When our 5.7 kg walking robot falls forward, a knee can land first. Design the piece that softens that landing.

It goes on the front of the knee's brace, a folded metal channel 75 mm wide and 64 mm high. The channel's side bends have a 3 mm outer radius. Its face is mostly open: a rim about 5 mm wide and a diagonal cross of 4.5 mm bars. Take that face as the datum. The thigh cover's lower end and the shin cover's upper end swing past 12 mm in front of it, and nothing may touch them.

Allow for the robot's whole weight, 56 N, on one knee, plus the blow. The robot plays indoors on carpet. We need four a year.

The knee needs something that gives before the metal brace meets the floor, and 12 mm is all the depth there is. I cut a plain block from foam sheet and glue it to the brace's rim and cross. Four a year don't justify a moulded cap.

It is 76 × 64 mm: the brace's full height, and 0.5 mm past each side, so the folded edges lie behind foam. Behind the foam only the flat of the rim and the cross carry load, some 1900 mm². Spread over that, 56 N is about 0.03 MPa, which is still little, so the blow decides the thickness rather than the weight.

I make it 6 mm thick. That takes half of the room and leaves 6 mm to the passing covers. The corners have a 2 mm radius. How much of a real fall 6 mm absorbs has to be tested; a worn pad is peeled off and replaced.

The model, in build123d:

```python
"""Knee pad."""

from build123d import *

PAD_W = 76
PAD_T = 6
KNEE_PAD_H = 64
x = PAD_W
y = KNEE_PAD_H
t = PAD_T
r = 2

with BuildPart() as block:
    with BuildSketch():
        RectangleRounded(x, y, r)
    extrude(amount=t)

result = block.part
```
